An open ABS duct carries a vacuum robot's exhaust air from its fan to a grille, and needs a tight lid that also hangs it on the chassis; 100,000 are needed a year. From the robot's centre, x to the right and y forward, the duct's outer edge has corners at (50.2, -2), (54, -2), (54, -28.5), (88, -62.5), (112, -72), (141, -107), (160, -70), (100, -38.7), (91.3, -38.7), (91.3, 20) and (50.2, 20), with radii of 2, 10, 20 and 20 mm at the second to fifth and 8, 3.7 and 25 mm at the eighth to tenth; it is cut off 159.2 mm from the centre, and its walls are 1.5 mm thick. Two chassis posts, level with the duct's rim, take 2.9 mm screws at (52.6, 24.6) and (124, -44.5), and the air presses with at most 2 kPa.

The lid has to be tight all round and never needs to come off, so I weld it to the duct by ultrasound. That asks for the same plastic, ABS, moulded as a flat plate. Flat on flat, it couldn't be relied on to weld tight, so its underside has an energy director: a pointed ridge 0.4 mm high and 0.8 mm wide along the middle of both duct walls, 0.75 mm inside the duct's outer edge, from mouth to mouth. The program draws the ridge as moulded; welding melts it, and the lid sinks onto the rim.

It is 1.5 mm thick. Across the widest straight run, 34 mm, 2 kPa bends it with less than 1 MPa.

A rib 0.8 mm deep and 1.2 mm wide runs 0.15 mm inside the duct's wall and places the lid for welding. It stops 8 mm short of both ends, so it leaves the mouths free.

The posts stand outside the duct and level with its rim. Two ears of the plate, with 7.6 mm pads and 3.2 mm holes, reach over them. The lid thus carries the duct, which needs no feet of its own.

CAD program (CadQuery, mm):

```python
"""Exhaust lid."""

import cadquery as cq

BIG_CLEAR = 3.2
BODY_R = 162.5
FAN_AT = (8, 30)
FAN_R = 32
FAN_Z = (35, 55)
NOZZLE_X, NOZZLE_Y = FAN_AT[0] + 40, (FAN_AT[1] - FAN_R, FAN_AT[1] - 10)
EXHAUST_X, EXHAUST_R, EXHAUST_Z, EXHAUST_WALL = NOZZLE_X + 2.2, 159.2, (30, 53.5, FAN_Z[1]), 1.5
EXHAUST_PLAN = [(40, NOZZLE_Y[0]), (54, NOZZLE_Y[0], 2), (54, -28.5, 10), (88, -62.5, 20), (112, -72, 20), (141, -107), (160, -70), (100, -38.7, 8), (91.3, -38.7, 3.7), (91.3, NOZZLE_Y[1], 25), (40, NOZZLE_Y[1])]
EXHAUST_SCREWS = [(52.6, 24.6), (124, -44.5)]


def outline(*corners):
    """A polygon; a corner's third value is its radius."""
    points = [c[:2] for c in corners]
    sketch = cq.Sketch().polygon(points + points[:1])
    for x, y, r in (c for c in corners if len(c) == 3):
        sketch = sketch.vertices(cq.selectors.NearestToPointSelector((x, y, 0))).fillet(r).reset()
    return sketch.wires().val()


def exhaust_plan(start, end, less=0.0):
    """It runs on past both ends of the duct."""
    plan = cq.Workplane("XY").add(outline(*EXHAUST_PLAN)).toPending()
    if less:
        plan = plan.offset2D(-less)
    return plan.extrude(end - start).translate((0, 0, start))


def exhaust_ends(less=0.0):
    x = EXHAUST_X + less
    block = cq.Workplane("XY").box(BODY_R - x, 2 * BODY_R, FAN_Z[1], centered=(False, True, False)).translate((x, 0, 0))
    return cq.Workplane("XY").circle(EXHAUST_R - less).extrude(FAN_Z[1]).intersect(block)


_, z0, z1 = EXHAUST_Z
base = cq.Workplane("XY", origin=(0, 0, z0))

webs = base.pushPoints([(x, y - 5) for x, y in EXHAUST_SCREWS]).rect(6, 10).extrude(z1 - z0)
bosses = base.pushPoints(EXHAUST_SCREWS).circle(7.6 / 2).extrude(z1 - z0)
holes = base.pushPoints(EXHAUST_SCREWS).circle(BIG_CLEAR / 2).extrude(z1 - z0)

# locates the duct
rim = (
    exhaust_plan(z0, z0 - 0.8, EXHAUST_WALL + 0.15)
    .cut(exhaust_plan(z0, z0 - 0.8, EXHAUST_WALL + 1.35))
    .intersect(exhaust_ends(8))
)

# Energy director, as moulded: a ridge along the middle of both duct walls, which melts in welding
ridges = (
    exhaust_plan(z0, z0 - 0.4, EXHAUST_WALL / 2 - 0.4)
    .cut(exhaust_plan(z0, z0 - 0.4, EXHAUST_WALL / 2 + 0.4))
    .intersect(exhaust_ends())
)
ridges = ridges.faces("<Z").edges().filter(lambda edge: edge.Length() > 1).chamfer(0.38)

result = (
    exhaust_plan(z0, z1)
    .union(webs)
    .intersect(exhaust_ends())
    .union(bosses)
    .union(rim)
    .union(ridges)
    .cut(holes)
)
```
